Each camera housing on an outdoor robot is a hollow aluminium profile closed by a flat plate at both ends, and this part keeps rain out of the joint to IP55. The profile's sawn end is 84 mm wide and 102 high with 10 mm corner radii. Its wall is 3 mm, and in every corner a solid boss reaches 11 mm in from both sides. Four M3 screws pass through the joint, 7 mm in from the edges, and pull down a 4.76 mm aluminium plate. The front plate has a 56.3 mm hole for the window, centred across its width and 5 mm below mid-height. The plate should stand 0.8 mm off the profile when tight. The joint sees sun, frost and occasional opening for service. Two housings with two ends each make 800 a year.

Only 3 mm of wall is available to seal on, so the gasket follows the profile's end exactly: 84 by 102 mm outside, with the inside stepping round the four corner bosses. Anything narrower would lose sealing width, and anything wider would hang into the housing.

I cut it from closed-cell silicone sponge of medium firmness, 1.5 mm thick. Tightened to the 0.8 mm gap it is squeezed by 47%, enough to fill the marks left by sawing. With solid silicone sheet, 1 mm thick and squeezed by 20%, the plate is too weak to hold the squeeze along the 88 mm runs between screws. Such a strip pushes back with about 5 N per mm, which would bow the front plate by over 0.3 mm, as the window leaves only 13.9 mm of metal at each side; in balance the middle of the run keeps about 0.05 mm of squeeze instead of 0.2, too little for a sawn face. The sponge pushes with under 1 N per mm, bows the plate by less than 0.1 mm and stays squeezed by at least 0.6 mm. It is too soft to tighten a screw against, so I ask the housing's designer for a metal ring round each screw, between plate and boss, 0.8 mm thick, 5 mm outside and 3.2 mm in the bore, which sets the gap. Silicone stays elastic in frost and sun, and comes away whole when the housing is opened.

The four screw holes are 5 mm, to take the rings, which with their screws also hold the thin frame in place during assembly. They sit in the bosses, where there is sponge all round them: 1.5 mm toward the housing and over 3 mm toward the weather.

CAD program (CadQuery, mm):

```python
"""Pod gasket."""

import cadquery as cq

POD_SPONGE_T = 1.5  # closed-cell silicone sponge, before it is squeezed to 0.8
POD_RING_D = 5  # a metal ring round each screw, 0.8 thick, sets the gap
SIDES = (1, -1)
POD_W = 84
POD_LOW = -49
POD_HIGH = 53
POD_R = 10
POD_WALL = 3
POD_SCREWS = [(s * (POD_W / 2 - 7), z) for s in SIDES for z in (POD_LOW + 7, POD_HIGH - 7)]


def panel(width, height, at=(0, 0)):
    """A rectangular plate, as thick as the sponge."""
    return cq.Workplane("XY").center(*at).rect(width, height).extrude(POD_SPONGE_T)


def pod_outline():
    return panel(POD_W, POD_HIGH - POD_LOW, (0, (POD_HIGH + POD_LOW) / 2)).edges("|Z").fillet(POD_R)


def pod_room():
    """The extrusion's hollow, with a screw boss in each corner."""
    x, low, high, boss = POD_W / 2 - POD_WALL, POD_LOW + POD_WALL, POD_HIGH - POD_WALL, 8
    middle = (0, (high + low) / 2)
    room = panel(2 * x, high - low - 2 * boss, middle).union(panel(2 * (x - boss), high - low, middle))
    room = room.faces(">X or <X or >Y or <Y").edges("|Z").fillet(1)
    boss_corners = cq.selectors.BoxSelector(
        (-(x - boss + 1), low + boss - 1, 0), (x - boss + 1, high - boss + 1, POD_SPONGE_T)
    )
    return room.edges("|Z").edges(boss_corners).fillet(4)


screw_holes = cq.Workplane("XY").pushPoints(POD_SCREWS).circle(POD_RING_D / 2).extrude(POD_SPONGE_T)

result = pod_outline().cut(pod_room()).cut(screw_holes)
```
